A small pool cleaner rolls on two wheels over wet tile and plaster. This part gives them grip.

- Rolling radius: 100 mm.
- Rim, measured from its inner edge: a seat 28 mm wide, radius 95.2 mm rising to 95.5 mm at the outer edge.
- Thirty ribs across the seat, 12° apart, 3.4 mm wide, to radius 97.3 mm at the outer edge; they taper to 2.8 mm wide and radius 97.0 mm at the inner edge.
- Outboard of the seat the wheel steps down to radius 85 mm for another 2.5 mm. Inboard, the rim's edge is open and the space is free down to radius 84 mm.
- The cleaner's side wall stands 8 mm inboard of the rim's edge.
- Once a turn it must lift the wheel by 8 to 9 mm, to shift a grounded cleaner.
- Drive: up to 5 N m if the wheel is blocked. Load on the floor: about 5 N.
- Fitted and changed by hand, without adhesive.
- Chlorinated water and sun; 40,000 a year.

It has to grip and to stretch over the rim, so it is a soft TPE ring, injection moulded and stripped off its core. A lip at each side hooks the rim. The inner one reaches down to radius 86 mm, so passing the ribs stretches it by 97.3/86, or 13%. It is moulded about 3% small, to sit tight, which brings that stretch to about 17%.

Pockets inside fit the thirty ribs, which carry the drive. I put a tread block over each rib and a groove 2 mm deep between ribs. The rubber is then about 2.5 mm thick under the grooves and 2.6 mm over the ribs, though about 4.5 mm beside them.

One lug stands 8.5 mm above the tread for the lift. A hole of 6 x 8.6 mm runs through it across the tyre, which leaves 2.7 mm over the hole instead of a thick lump. The mould parts round the middle of the tread, and each half forms its share of the hole.

The model, in CadQuery:

```python
"""Tyre."""

import math
import cadquery as cq

DRAFT = 0.6
TYRE_R = 100
TREAD_R = 98
TYRE_W = 33
BLOCKS, BLOCK_L = 30, 13.5
LUG_R = 108.5
LUG_L = 14.6
FACE_R = 85
RIM_R, RIM_Z, LIP_R = 95.5, (2.5, 30.5), 86         # the tyre's seat and inner lip


def polar(r, degrees):
    return (r * math.cos(math.radians(degrees)), r * math.sin(math.radians(degrees)))


def rim_rib(play=0):
    return (
        cq.Workplane("YX", origin=(RIM_R + 0.4 + play / 2, 0, RIM_Z[1]))
        .rect(3.4 + 2 * play, 2.8 + play)
        .extrude(RIM_Z[1] - RIM_Z[0], taper=DRAFT)
    )


def make_tyre():
    """Pulled over the rim, where its two lips and the ribs hold it; the lug is on +x.
    z runs outboard from the tyre's inner face, which lies 2.5 inboard of the rim's inner edge."""
    # A maker moulds it about 3% small; here it has the size at which it sits
    pitch, half = 360 / BLOCKS, math.degrees(BLOCK_L / 2 / TYRE_R)
    groove = (
        cq.Workplane("XY", origin=(0, 0, -1))
        .moveTo(*polar(TYRE_R + 1, half - 0.15))
        .lineTo(*polar(TREAD_R, half + 0.25))
        .threePointArc(polar(TREAD_R, pitch / 2), polar(TREAD_R, pitch - half - 0.25))
        .lineTo(*polar(TYRE_R + 1, pitch - half + 0.15))
        .close()
        .extrude(TYRE_W + 2)
    )
    rib = rim_rib(0.1)
    around = cq.Workplane("XY").polarArray(0, 0, 360, BLOCKS)

    lug = (
        cq.Workplane("XY", origin=(0, 0, 1.6))
        .polyline([(97.5, -LUG_L / 2 - 1.2), (LUG_R, -LUG_L / 2), (LUG_R, LUG_L / 2), (97.5, LUG_L / 2 + 1.2)])
        .close()
        .extrude(TYRE_W - 2.2)
        .faces(">X").edges().fillet(1)
    )
    slot = (
        cq.Workplane("XY", origin=((TYRE_R - 0.2 + LUG_R - 2.7) / 2, 0, TYRE_W / 2))
        .box(LUG_R - 2.7 - (TYRE_R - 0.2), 8.6, TYRE_W + 2)
        .edges("|Z").fillet(0.8)
    )
    return (
        cq.Workplane("XZ")
        .polyline([(LIP_R, 0), (TREAD_R - 1.2, 0), (TYRE_R, 1.8), (TYRE_R, TYRE_W - 1.8), (TREAD_R - 1.2, TYRE_W),
                   (FACE_R + 0.1, TYRE_W), (FACE_R + 0.1, RIM_Z[1]), (RIM_R, RIM_Z[1]), (RIM_R - 0.3, RIM_Z[0]), (LIP_R, RIM_Z[0])])
        .close()
        .revolve(360, (0, 0, 0), (0, 1, 0))
        .cut(around.eachpoint(lambda loc: groove.val().moved(loc)))
        .cut(around.eachpoint(lambda loc: rib.val().moved(loc)))
        .union(lug)
        .cut(slot)
    )


result = make_tyre()
```
